Two rollers, one on each side of a shaft, follow slots in a piston's skirt and so turn the shaft. Design the pin that carries them. Distances are from the shaft's axis.

The pin passes through an 8.00 mm hole in the shaft's 27.1 mm head. A plastic bush round the head, 30.9 mm outside as fitted, clears it with an 8.5 mm hole. Each roller is 11 mm long, centred at 21.2 mm, and turns on a drawn cup needle bearing HK 0810 with an 8.02 mm bore and no inner ring. The rollers must be kept from moving outward, yet come off for service.

The slots are 16.5 mm wide. A spring round the skirt has a 63 mm inside diameter, which the pin must not touch. With the drive stalled each roller presses with 2.2 kN. It is greased. Yearly need: 3,000.

The needles run straight on the pin, so it is a bearing raceway first: 100Cr6, hardened to about 60 HRC and ground centreless. At 7.99 mm it slides through the shaft's hole and leaves 0.03 mm in the needle bearings.

Each end is a cantilever from the head's surface at 13.55 mm to the roller's middle at 21.2 mm. In a stall, 2,200 N x 7.65 mm / 50 mm³ = 336 MPa, which hardened steel bears.

The rollers are kept in by E-clips to DIN 6799, size 7, small enough for the slot. Their grooves are 7 mm across and 0.95 mm wide and start at 26.9 mm, 0.2 mm outside the roller. The pin is 59 mm long. That leaves 1.65 mm of metal beyond each groove, and 2 mm to the spring. Both ends have 0.5 mm chamfers.

CAD program (CadQuery, mm):

```python
"""Cross pin."""

import cadquery as cq

LEAD_IN = 0.5
SKIRT_BORE = 31
ROLLER_L = 11
ROLLER_PLAY = 0.2
PIN_D = 8
PIN_L = 59
PIN_RUN = 0.01
CAM_R = (SKIRT_BORE + ROLLER_L) / 2 + ROLLER_PLAY
CLIP_X, CLIP_GROOVE_D, CLIP_GROOVE_W = CAM_R + ROLLER_L / 2 + ROLLER_PLAY, 7, 0.95  # for DIN 6799 size 7

groove = (
    cq.Workplane("XY", origin=(0, 0, CLIP_X))
    .circle(PIN_D / 2)
    .circle(CLIP_GROOVE_D / 2)
    .extrude(CLIP_GROOVE_W)
)

pin = (
    cq.Workplane("XY")
    .circle((PIN_D - PIN_RUN) / 2)
    .extrude(PIN_L / 2, both=True)
    .faces("|Z")
    .edges()
    .chamfer(LEAD_IN)
    .cut(groove)
    .cut(groove.mirror("XY"))
)

result = pin
```
